Where the leg cable of our robot passes the moving knee rods, it needs a fixed cover. One per leg, 100 a year.

- The thigh's core has a round through hole, 12.8 mm in diameter and 17 mm long, with its axis upright. Use its upper mouth as datum. The cover is held there.
- Two 3 mm cores and a thin signal pair run down the axis side by side, about 6 mm wide.
- Above the mouth, at least 55 mm of the cable must be covered. At 68 mm it begins to bend forward, so end before that.
- The rods move past about 37 mm to one side.

The thigh is open here, so fingers can reach in during service. Allow for a 100 N push at the free end. It works indoors, in view.

A straight cable in a round hole calls for a piece of tube. I use stock 304 tube, 12.7 mm outside with a 1 mm wall, cut to 80 mm. It needs no coating where it is seen, and sawing, deburring and rounding the rims are the only operations.

The tube fills the core's hole over its full 17 mm, with 0.1 mm left for adhesive. That leaves 63 mm standing above the mouth: more than the 55 to be covered, and 5 short of the point where the cable bends away.

The 10.7 mm bore takes the 6 mm bundle loosely, so it can shift as the knee moves. Left as sawn, the tube's ends would have sharp rims, and burrs there would cut into the cores' insulation and into fingers. So both ends are deburred and their rims rounded by 0.3 mm, inside and outside, which leaves 0.4 mm of the wall flat between them. A 100 N push at the top bends the tube at the mouth: 100 x 63 / 100 mm³ = 63 MPa, under a third of the steel's yield. The rods stay about 30 mm away from its wall.

The part in build123d (millimetres):

```python
"""Cable guard. The tube in which the harness passes the knee rods.

z = 0 is its lower end, 17 mm below the upper mouth of the core's hole; z points up. GUARD_Z gives the heights of its upper and lower ends, counted from the hip joint.
"""

import math
from build123d import *

def sin(degrees):
    return math.sin(math.radians(degrees))


def cos(degrees):
    return math.cos(math.radians(degrees))


GUARD_D = 12.7
GUARD_Z = (-255, -335)


def closed(runs):
    """A face from runs of one point (a corner), two (a chamfer) or three (an arc), joined by lines."""
    edges = []
    for run, after in zip(runs, runs[1:] + runs[:1]):
        if len(run) > 1:
            edges.append(Edge.make_three_point_arc(*run) if len(run) == 3 else Edge.make_line(*run))
        if (after[0] - run[-1]).length > 1e-6:
            edges.append(Edge.make_line(run[-1], after[0]))
    face = Face(Wire(edges))
    return face if face.normal_at().Z > 0 else -face


def outline(*corners):
    """A polygon of corners (u, v) or (u, v, radius); a negative radius is a chamfer."""
    runs, points = [], [Vector(c[0], c[1]) for c in corners]
    for k, (corner, p) in enumerate(zip(corners, points)):
        r = corner[2] if len(corner) > 2 else 0
        a, b = (points[k - 1] - p).normalized(), (points[(k + 1) % len(points)] - p).normalized()
        half = a.get_angle(b) / 2
        reach = r * cos(half) / sin(half) if r > 0 else -r
        crest = [p + (a + b).normalized() * (r / sin(half) - r)] if r > 0 else []
        runs.append([p + a * reach, *crest, p + b * reach] if r else [p])
    return closed(runs)


def profile(*corners):
    """The half section (radius, z) of a turned piece."""
    return Plane.XZ * outline(*corners)


def tube(bore, outside, z0, z1, edge=0):
    return profile((bore / 2, z0, -edge), (outside / 2, z0, -edge), (outside / 2, z1, -edge), (bore / 2, z1, -edge))


inside = GUARD_D - 2
outside = GUARD_D
z0 = 0
z1 = GUARD_Z[0] - GUARD_Z[1]
edge = -0.3  # below zero it rounds the rims, above zero it chamfers them; the cores rub here and fingers reach in

with BuildPart() as ring:
    revolve(tube(inside, outside, z0, z1, edge), Axis.Z)

result = ring.part
```
